Design the hub between a robot's drive axle and its solid tyre. 600 are needed each year.

Datum: the tyre's middle plane, on the wheel axis; outboard is positive.

- Tyre: polyurethane, bore 150 mm, 45 mm wide, to be bonded on.
- Axle flange: 68 mm diameter, its face at 0. A spigot of 23.96 mm diameter stands 4 mm out from it.
- Flange threads: four M5 on a 46 mm circle, 6 mm deep, reached from outboard.
- A bearing housing up to 64 mm across stands inboard of the flange and doesn't turn.
- The wheel must come off without opening the bearings.
- Torque: 5 N m rated, 12 N m peak.
- Worst load: 800 N on the tyre, with 480 N sideways at the floor, 85 mm from the axis.
- Wet floors and disinfectant.

The axle's flange ends at the tyre's middle plane, so the hub is a rim with a thin web, open inboard. The bearing housing reaches into that space, which keeps the bearings close to the tyre's load.

It is turned from a slice of 6061 bar in two chuckings. The rim is 5 mm thick and 149.94 mm across, leaving 0.03 mm all round for adhesive in the 150 mm bore. A 1 mm chamfer at each edge leads the tyre on. The web is 6 mm thick and starts at the middle plane.

The 480 N side force at 85 mm bends the web by 41 N m. Just outside the flange that is about 41,000 / (π × 34) = 384 N mm per mm, or 64 MPa in 6 mm, well below the alloy's yield of about 240.

A 24 mm bore centres the hub on the spigot. Four 5.5 mm holes take M5x12 screws, which enter the flange by 6 mm. Undoing them frees the wheel and leaves the bearings shut.

CAD program (CadQuery, mm):

```python
"""Wheel hub. z runs outboard along the wheel's axis from the robot's middle, so the tyre's middle plane, the brief's datum, lies at z = 230."""

import cadquery as cq

TRACK = 460
TYRE_W = 45
RIM_R = 75
HUB_PCD = 46
HUB_X = 230
CLEAR = {3: 3.4, 4: 4.5, 5: 5.5, 6: 6.6, 8: 9}

x0, x1 = (TRACK - TYRE_W) / 2, (TRACK + TYRE_W) / 2

# Profile (radius, z), revolved about z
hub = (
    cq.Workplane("XZ")
    .moveTo(12.4, HUB_X)
    .lineTo(RIM_R - 7, HUB_X)
    .tangentArcPoint((2, -2))
    .lineTo(RIM_R - 5, x0)
    .lineTo(RIM_R - 1, x0)
    .lineTo(RIM_R - 0.03, x0 + 1)
    .lineTo(RIM_R - 0.03, x1 - 1)
    .lineTo(RIM_R - 1, x1)
    .lineTo(RIM_R - 5, x1)
    .lineTo(RIM_R - 5, HUB_X + 8)
    .tangentArcPoint((-2, -2))
    .lineTo(12, HUB_X + 6)
    .lineTo(12, HUB_X + 0.4)
    .close()
    .revolve(360, (0, 0, 0), (0, 1, 0))
)

# Bolt holes
hub = (
    hub.copyWorkplane(cq.Workplane("XY", origin=(0, 0, HUB_X + 6)))
    .polarArray(HUB_PCD / 2, 0, 360, 4)
    .hole(CLEAR[5], 6)
)

result = hub
```
